Between a servo motor's brake housing and its stator housing sits a ring to which both are screwed. Its faces are 20 mm apart. Datum: front face, angles from the rear.

- Front: 102 bore, right through the brake housing; four M5 screws arrive at radius 62.5, 58.7°, reaching 12 deep; dowel 3 mm, 59 below the axis.
- Rear: 115 bore. Like the front one, it has a recess at its mouth, 1.3 wide and 0.8 deep, for an O-ring of 1 mm cord. The stator core stands on this ring at z = 23, clocked by a 2.5 mm pin at radius 55.2, 300°. Dowel 3 mm at (−35.5, −58.5).
- Four M5 ties, heads 8.5 across, start here at radius 63.5, 31°, heads at z = 9.
- Inside: brake body 92 across, reaching to z = 2.5; armature 89 across; winding to radius 50 behind z = 14; a 3.5 mm tube on top, rising from radius 47.6 to 54.4; the brake's 3 mm index pin below, which points outward to radius 48.4 at z = −0.5, entering rearward.
- Outside: sockets for M8 screws, radius 65, diagonals.

Torque 18 N m, 100 °C, IP65, 5,000 a year.

Everything here is drawn along the axis, which suits a die casting in A380. Only the spigots, faces, threads, dowel holes and one slot are machined.

Both spigots are 3 mm long and 0.06 under their bores. The end of the rear one is also the seat for the core. The bore is 48.8 in radius in front and opens to about 53 behind, which clears the winding. A channel at the top lets the tube climb from one level to the other.

The brake's index pin drops into a slot 3.1 wide, open to the front, so it finds its angle as the brake slides in.

The front screws get 13.5 mm of thread in blind holes. The housings' O-rings are squeezed from 1 to 0.8 mm against this ring's faces, and all screws lie outside them, so no screw hole leads into the motor. The ties' heads sit in notches 9 deep with 11 mm of metal under them. Scoops of 9.5 radius, 17.5 deep, take the socket for the gearbox screws. Pockets cored from the front thin the arms to a 3.5 mm rear web.

CAD program (CadQuery, mm):

```python
"""End ring."""

import math
import cadquery as cq

FRAME = 126
HALF = FRAME / 2
ARM = 40  # half the width of the section's four arms
ARM_R = 4.5
RECESS_R = 10
SEAM = 0.5  # chamfer on each side of a joint
STOCK = 0.6  # on the machined faces of the die castings
LEAD_IN = 0.5
DRAFT = 0.7  # degrees, outside
CORE_DRAFT = 1.5  # degrees, inside
PLAY = 0.06  # in the registers, taken off the spigot
END_RING_L = 20
REGISTER_D, REGISTER_L = 102, 3
DOWEL_D = 3
FRONT_DOWEL, REAR_DOWEL = (0, -59), (ARM_R - ARM, ARM_R - HALF)  # before and behind the end ring
DOWEL_TIGHT, DOWEL_EASY, DOWEL_REAM = -0.02, 0.03, 0.2  # the holes against the pin, and the reamer's stock
DOWEL_DEEP, DOWEL_DRILLED = 4.2, 4.8
PITCH = {3: 0.5, 4: 0.7, 5: 0.8}
LONG_R = 62.5
LONG_ANGLE = 58.7
TIE_R = 63.5
TIE_ANGLE = 31
CORED_D, PIN_DRAFT = 6.6, 2  # cast clearance holes
BOLT_R = 65
SCOOP_R = 9.5
SCOOP_L = 17.5
NOTCH_R, NOTCH_L = 7, 9  # room for the tie screws' heads
POCKET_CORNER = 1.5
POCKET_BLEND = 0.6
POCKET_WEB = 3.5
RING_POCKETS = 55.5, 59.5, (-23.5, -5.5), (5.5, 28)
RING_BORE_R, RING_STEP_Z, HEAD_ROOM_R = 48.8, 3, 53
CHANNEL_W, CHANNEL_R = (5, 6), (49.7, 56.5)  # way of the lead tube, in front of and behind the ring's step
INDEX_D = 3
INDEX_R = 48.4
INDEX_PLAY = 0.1
INDEX_LUG_W, INDEX_LUG_R = 9, 46.7
STATOR_D = 115
STATOR_PIN_D, STATOR_PIN_AT = 2.5, (55.2, 300)  # ISO 2338; it clocks the core and backs up the shrink fit


def tan(degrees):
    return math.tan(math.radians(degrees))


def polar(r, angle):
    return r * math.cos(math.radians(angle)), r * math.sin(math.radians(angle))


def turned(*points):
    """The solid of revolution about Z, from (radius, z)."""
    return cq.Workplane("XZ").polyline(points).close().revolve(360, (0, 0, 0), (0, 1, 0))


def turned_off(points, beyond):
    """All that lies outside a lathe contour, out to the z beyond it."""
    return turned((points[0][0], beyond), *points, (FRAME, points[-1][1]), (FRAME, beyond))


def drill_point(d, angle=140):
    return d / 2 / tan(angle / 2)


def tapped_hole(d, thread, deep):
    """A blind tapped hole with a countersunk mouth, from z = 0 upward."""
    r, core = d / 2, (d - PITCH[d]) / 2
    return turned((0, 0), (r + 0.3, 0), (r, 0.3), (r, thread), (core, thread), (core, deep), (0, deep + drill_point(2 * core)))


def dowel_hole(way=1, d=DOWEL_D, tight=None, easy=DOWEL_EASY):
    """Reamed, from z = 0 along way; tight in a front face and easy in a rear one, unless told."""
    r, core = (d + (DOWEL_TIGHT if tight or way > 0 else easy)) / 2, (d - DOWEL_REAM) / 2
    points = [(0, 0), (r + 0.3, 0), (r, 0.3), (r, DOWEL_DEEP), (core, DOWEL_DEEP), (core, DOWEL_DRILLED), (0, DOWEL_DRILLED + drill_point(2 * core))]
    return turned(*[(a, way * b) for a, b in points])


def spigot(d, inside, z, way, length=REGISTER_L):
    """The lathe contour of a spigot that stands on the face at z, from its bore outward."""
    r, tip = (d - PLAY) / 2, z + way * length
    return [(inside, tip), (r - LEAD_IN, tip), (r, tip - way * LEAD_IN), (r, z)]


def cross(inset=0):
    """The body's section: a square with recessed corners."""
    half, arm = HALF - inset, ARM - inset
    return (
        cq.Sketch()
        .rect(2 * half, 2 * arm)
        .rect(2 * arm, 2 * half)
        .clean()
        .vertices("not (>X or <X or >Y or <Y)")
        .fillet(RECESS_R + inset)
        .reset()
        .vertices(">X or <X or >Y or <Y")
        .fillet(ARM_R - inset)
        .reset()
    )


def rounded_rect(x, y, width, height, r):
    return cq.Sketch().push([(x, y)]).rect(width, height).reset().vertices().fillet(r).reset()


def disc(x, y, r):
    return cq.Sketch().push([(x, y)]).circle(r).reset()


def arm_pocket(inside, top, left, right):
    return (
        cq.Sketch()
        .push([((left + right) / 2, top / 2)])
        .rect(right - left, top)
        .reset()
        .circle(inside, mode="s")
        .vertices()
        .fillet(POCKET_CORNER)
        .reset()
    )


def tapered(section, wide, narrow, angle, blend=0):
    """The section at z = wide, drawn in by the draft angle toward z = narrow, where its edges may be rounded."""
    prism = cq.Workplane("XY", origin=(0, 0, wide)).placeSketch(section).extrude(narrow - wide, taper=angle)
    if blend:
        prism = prism.faces(">Z" if narrow > wide else "<Z").edges().fillet(blend)
    return prism


RING_FRONT = spigot(REGISTER_D, RING_BORE_R - 3, 0, -1)
RING_REAR = spigot(STATOR_D, HEAD_ROOM_R - 1, END_RING_L, 1)
LONG_THREAD = (13.5, 16)

front, rear = -REGISTER_L - STOCK, END_RING_L + REGISTER_L + STOCK

# The outside as cast: widest at its rear, with a chamfer and stock at each end
ring = (
    tapered(cross(), END_RING_L - SEAM, SEAM, DRAFT)
    .union(tapered(cross((END_RING_L - 2 * SEAM) * tan(DRAFT)), SEAM, -STOCK, 45))
    .union(tapered(cross(), END_RING_L - SEAM, END_RING_L + STOCK, 45))
    .union(cq.Workplane("XY").circle(REGISTER_D / 2 + STOCK).extrude(front))
    .union(cq.Workplane("XY", origin=(0, 0, END_RING_L)).circle(STATOR_D / 2 + STOCK).extrude(rear - END_RING_L))
)

# Bore, index lug and way of the lead tube
ring = (
    ring.cut(
        turned(
            (0, front),
            (RING_BORE_R + 0.3, front),
            (RING_BORE_R, RING_STEP_Z - 1),
            (HEAD_ROOM_R - 1.7, RING_STEP_Z),
            (HEAD_ROOM_R - 0.6, RING_STEP_Z + 1),
            (HEAD_ROOM_R, rear),
            (0, rear),
        )
    )
    .union(tapered(rounded_rect(0, -INDEX_LUG_R - 2, INDEX_LUG_W, 4, 1.5), RING_STEP_Z - 1, front, CORE_DRAFT))
    .cut(tapered(rounded_rect(0, CHANNEL_R[0] - 3, CHANNEL_W[0], 6, 1.5), front, RING_STEP_Z, CORE_DRAFT))
)

# Registers and end faces
ring = ring.cut(turned_off(RING_FRONT, -2 * REGISTER_L)).cut(turned_off(RING_REAR, END_RING_L + 2 * REGISTER_L))

# Cut once in each quarter
tie_x, tie_y = polar(TIE_R, TIE_ANGLE)
inside, top, *spans = RING_POCKETS
scoop = tapered(disc(*polar(BOLT_R, 45), SCOOP_R), -STOCK, SCOOP_L, CORE_DRAFT, 1)
notch = tapered(
    rounded_rect(tie_x + NOTCH_R, tie_y + NOTCH_R / 2, 4 * NOTCH_R, 3 * NOTCH_R, NOTCH_R), -STOCK, NOTCH_L, CORE_DRAFT, 1
)
# the lead tube climbs through the upper one to the yoke's hole
channel = tapered(rounded_rect(CHANNEL_R[1] - 6, 0, 12, CHANNEL_W[1], 2), rear, RING_STEP_Z + 2.5, CORE_DRAFT, 1)
pockets = [
    tapered(arm_pocket(inside, top, *span), -STOCK, END_RING_L - POCKET_WEB, PIN_DRAFT, POCKET_BLEND) for span in spans
]
tie_hole = tapered(disc(tie_x, tie_y, CORED_D / 2), END_RING_L + STOCK, NOTCH_L, PIN_DRAFT)
long_hole = tapped_hole(5, *LONG_THREAD).translate((*polar(LONG_R, LONG_ANGLE), 0))

for tool in (scoop, notch, channel, *pockets, tie_hole, long_hole):
    for angle in (0, 90, 180, 270):
        ring = ring.cut(tool.rotate((0, 0, 0), (0, 0, 1), angle))

# Dowel holes
ring = (
    ring.cut(dowel_hole().translate((*FRONT_DOWEL, 0)))
    .cut(dowel_hole(-1).translate((*REAR_DOWEL, END_RING_L)))
    .cut(dowel_hole(-1, STATOR_PIN_D, tight=True).translate((*polar(*STATOR_PIN_AT), END_RING_L + REGISTER_L)))
)

# the index pin's slot
slot_w = INDEX_D + INDEX_PLAY
ring = ring.cut(
    cq.Workplane("XY", origin=(0, 5 - INDEX_R, RING_STEP_Z))
    .slot2D(10 + slot_w, slot_w, 90)
    .extrude(-RING_STEP_Z - REGISTER_L)
)

result = ring
```
